This bracket joins a small gearmotor to a gripper's screw housing, and clamps the screw's thrust bearing. With the gearhead's front face as zero, the gearhead has a 14 mm pilot, 1.5 high, and two M2 threads on an 18 mm circle, one toward the control board and one away from it. A coupling of 12 mm diameter turns between 2 and 14.8 mm, with set screws at 4.25 and 12.55 mm that need a key from the side. The screw's lock nut, 11.5 mm across its corners, turns between 15.3 and 18.3 mm. The housing's foot is at 17.3 mm, with a 17 mm bore; in it the bearing's outer ring, open inside 14.8 mm, starts at 18.3 mm. Four M2.5 screws, ±8.2 mm sideways and ±7.8 mm toward and away from the control board, come through the housing and end at 12.8 mm. The screw can push the bearing toward the motor with 800 N. Nothing may lie more than 12 mm from the axis toward the control board, and sideways the board's screw heads begin at 11.6 mm. Yearly need: 1,000.

Motor and screw must share an axis, so I mill the mount from 6061-T6 and cut the 14.02 mm pilot bore and the spigot in one holding.

It is a block 23 mm square. A 2.5 mm plate carries the gearhead, and a 14.8 mm bore clears the coupling by 1.4 mm all round. A slot 9 mm wide right across makes room for the gearhead's screw heads and lets a key reach the upper set screw. The heads reach up to 4.5 mm and stand in front of the lower one, so that one is tightened before the mount goes on.

The spigot is 16.96 mm across and meets the bearing's ring. The block's face stops 0.2 mm short of the housing, so the screws clamp the bearing and not the two faces.

The slot leaves the spigot as two arcs, with about 23 mm² of end face inside the chamfer. At 0.4 N m the four screws pull with 3.2 kN: four times the thrust, and about 140 MPa on the end faces. The thrust can raise that to about 175 MPa, against the alloy's yield near 275 MPa. At 1 N m it would be about 350 MPa, and they would yield. So the torque is limited and the screws need threadlocker.

The part in build123d (millimetres):

```python
"""Motor mount. Z runs along the screw from the gripper's base: the gearhead's front face, the brief's zero, is at Z = 52.7. +Y points to the control board."""

from math import radians, tan
from build123d import *

UP = (Align.CENTER, Align.CENTER, Align.MIN)
DOWN = (Align.CENTER, Align.CENTER, Align.MAX)
LEAD = 0.3  # lead-in chamfer of bores and threads
MOUNT_THREAD = 5.5
SLIP = 0.02
THRUST_BEARING = (6, 17, 9, 9)  # 30/6-2RS: bore, outside, width, inner ring
THRUST_Y = 71
SEAL_D = 14.8
BLOCK_W = 23
HOUSING_SPAN = (70, 108.1)
MOUNT_SCREWS = [(sx * 8.2, sz * 7.8) for sx in (-1, 1) for sz in (-1, 1)]
MOUNT_Y = 52.7
MOUNT_PLATE = 2.5
MOUNT_SLOT = 9
MOUNT_R = 2
MOUNT_TOP = HOUSING_SPAN[0] - 0.2  # short of the housing, so that the spigot clamps the thrust bearing
GEARHEAD_HOLE = 2.2
SPIGOT_D = THRUST_BEARING[1] - 0.04
PILOT_D = 14
GEARHEAD_PCD = 18


def bore(face, points, d, depth, lead=LEAD):
    """Flat-bottomed holes with a lead-in, sunk into the piece that is being built."""
    with Locations(face), Locations(*points):
        if lead:
            CounterSinkHole(d / 2, d / 2 + lead, depth, 90)
        else:
            Cylinder(d / 2, depth, align=DOWN, mode=Mode.SUBTRACT)


def thread(face, points, d, pitch, depth, pointed=False):
    """Blind threads at their major diameter, with the tap drill's run-on below."""
    core, run_on = d - pitch, depth + 1.6 * pitch
    bore(face, points, d, depth, min(LEAD, pitch / 2))
    bore(face, points, core, run_on, 0)
    if pointed:
        with Locations(face.offset(-run_on)), Locations(*points):
            Cone(0, core / 2, core / 2 * tan(radians(20)), align=DOWN, mode=Mode.SUBTRACT)


def level(z, up):
    """A face at height z that looks along +Z (up = 1) or -Z (up = -1)."""
    return Plane((0, 0, z), x_dir=(1, 0, 0), z_dir=(0, 0, up))


def mount_outline():
    with BuildSketch() as outline:
        RectangleRounded(BLOCK_W, BLOCK_W, MOUNT_R)
    return outline.sketch


top, floor = MOUNT_TOP, MOUNT_Y + MOUNT_PLATE
with BuildPart() as mount:
    extrude(Plane.XY.offset(MOUNT_Y) * mount_outline(), top - MOUNT_Y)
    with BuildSketch(level(top, 1)):
        Circle(SPIGOT_D / 2)
    extrude(amount=THRUST_Y - top)
    chamfer(mount.edges().sort_by(Axis.Z)[-1], LEAD)
    bore(level(THRUST_Y, 1), [(0, 0)], SEAL_D, THRUST_Y - floor, 0)
    with Locations((0, 0, floor)):
        Box(MOUNT_SLOT, 2 * BLOCK_W, BLOCK_W, align=UP, mode=Mode.SUBTRACT)
    bore(level(MOUNT_Y, -1), [(0, 0)], PILOT_D + SLIP, MOUNT_PLATE)
    bore(level(floor, 1), [(0, s * GEARHEAD_PCD / 2) for s in (-1, 1)], GEARHEAD_HOLE, MOUNT_PLATE, 0)
    thread(level(top, 1), MOUNT_SCREWS, 2.5, 0.45, MOUNT_THREAD, pointed=True)

result = mount.part
```
